Each of a drone's six arms folds at a hinge whose two half shells close round a 30 mm tube; a piece that stays on the arm must lock them by hand, without play, and free them once it is more than 46 mm out. Measured outward from the pivot, the shells have a 45.2 mm neck to 16 mm, a cone down to 42.2 mm at 21 mm, a right-hand trapezoid thread of 6 mm pitch and 45 mm crest, and a cone from 42.2 mm at 41 mm to 39.2 mm at 46 mm; a 35.8 mm nose runs on to 61 mm, then bare tube. Lift of 118 N acts 375 mm out, the rotors shake the joint, grit gets in, and 240 are needed a year.

A thread alone would leave play, so the sleeve has two internal cones that match those on the shells. As it is screwed on, they squeeze the shells onto the tube at both ends of the thread. The thread itself has 0.3 mm of clearance and only pulls, which also leaves room for grit.

The sleeve runs from 16 to 69 mm. The shells' coarse thread ends at 38 mm, so about three and a half turns, or 21 mm, run the sleeve off it. From there it can be slid on by hand, and 9 mm further it reaches the end of the shells. Its pocket over the nose is 3 mm longer than needed, so it can be screwed further as the cones wear.

A groove near the outer end takes an O-ring of 2 mm cord, squeezed to 1.65 mm on the tube. Its friction resists shaking and keeps the loose sleeve from sliding.

The grip is 50.4 mm across, with 36 ribs standing 0.7 mm proud, and leaves 2.4 mm over the thread groove. Sintered PA12, built with the axis upright, gives a round thread without a mould.

The part in CadQuery (millimetres):

```python
"""Lock sleeve. Screws over both half shells; its two cones draw them onto the tube, at the pivot and at their tips."""

import cadquery as cq

TUBE_D = 30
NECK_R = 22.6
NECK_END = 16
THREAD_ROOT, THREAD_CREST, THREAD_PITCH, THREAD_START, THREAD_PLAY = 21.1, 22.5, 6, 23, 0.3
CONE_L, CONE_END = 5, 46  # a cone at each end of the thread
CONE_DROP = NECK_R - THREAD_ROOT
CONE_START, CONE_TIP = CONE_END - CONE_L, THREAD_ROOT - CONE_DROP
NOSE_END = 61
NOSE_R = 17.9
SLEEVE_START, FLUTE_END, SLEEVE_END, SLEEVE_R, SLEEVE_NOSE_R, SLEEVE_RIBS = NECK_END, 51, 69, 25.2, 23, 36
SLEEVE_RING_X = 66.5
SLEEVE_GROOVE = (1.65, 2.7)
LOCK_SPARE = 3


def half_turn(play):
    """Half a turn of the lock's right-hand trapezoid thread, about z."""
    root, crest = THREAD_ROOT - 0.5, THREAD_CREST + play
    path = cq.Wire.makeHelix(THREAD_PITCH, THREAD_PITCH / 2, THREAD_ROOT)
    side = [(CONE_TIP, 1.6 + play), (root, 1.6 + play), (crest, 0.8 + play)]  # the sleeve's groove stays open where it runs into the cone
    return (
        cq.Workplane("XZ")
        .polyline([(r, -z) for r, z in side] + side[::-1])
        .close()
        .sweep(path, isFrenet=True)
        .val()
    )


def thread(halves, play):
    """Half turns of the lock thread in the hinge's frame: even ones lie on +y, odd ones on -y."""
    start = cq.Location(cq.Plane(origin=(THREAD_START, 0, 0), xDir=(0, 0, -1), normal=(1, 0, 0)))
    ridge = half_turn(play)
    return [ridge.moved(start * cq.Location((0, 0, k * THREAD_PITCH / 2), (0, 0, 1), 180 * k)) for k in halves]


bore, slope, lip, nose = THREAD_ROOT + THREAD_PLAY, CONE_DROP / CONE_L, TUBE_D / 2 + 0.4, NOSE_R + 0.3
sleeve = (
    cq.Workplane("XY")
    .polyline([
        (SLEEVE_START, NECK_R),
        (SLEEVE_START, SLEEVE_R),
        (FLUTE_END, SLEEVE_R),
        (FLUTE_END + 4, SLEEVE_NOSE_R),
        (SLEEVE_END - 2, SLEEVE_NOSE_R),
        (SLEEVE_END, SLEEVE_NOSE_R - 2),
        (SLEEVE_END, lip),
        (NOSE_END + LOCK_SPARE, lip),
        (NOSE_END + LOCK_SPARE, nose),
        (CONE_END + (CONE_TIP - nose) / slope, nose),
        (CONE_START - THREAD_PLAY / slope, bore),
        (NECK_END + (NECK_R - bore) / slope, bore),
    ])
    .close()
    .revolve(360, (0, 0, 0), (1, 0, 0))
)

for groove in thread(range(-3, 6), THREAD_PLAY):
    sleeve = sleeve.cut(groove)

ring = (
    cq.Workplane("YZ", origin=(SLEEVE_RING_X - SLEEVE_GROOVE[1] / 2, 0, 0))
    .circle(TUBE_D / 2 + SLEEVE_GROOVE[0])
    .extrude(SLEEVE_GROOVE[1])
)
ribs = (
    cq.Workplane("YZ", origin=(SLEEVE_START + 1.5, 0, 0))
    .polarArray(SLEEVE_R, 0, 360, SLEEVE_RIBS)
    .rect(1.4, 2.3)
    .extrude(FLUTE_END - SLEEVE_START - 2.5)
)

result = sleeve.cut(ring).union(ribs)
```
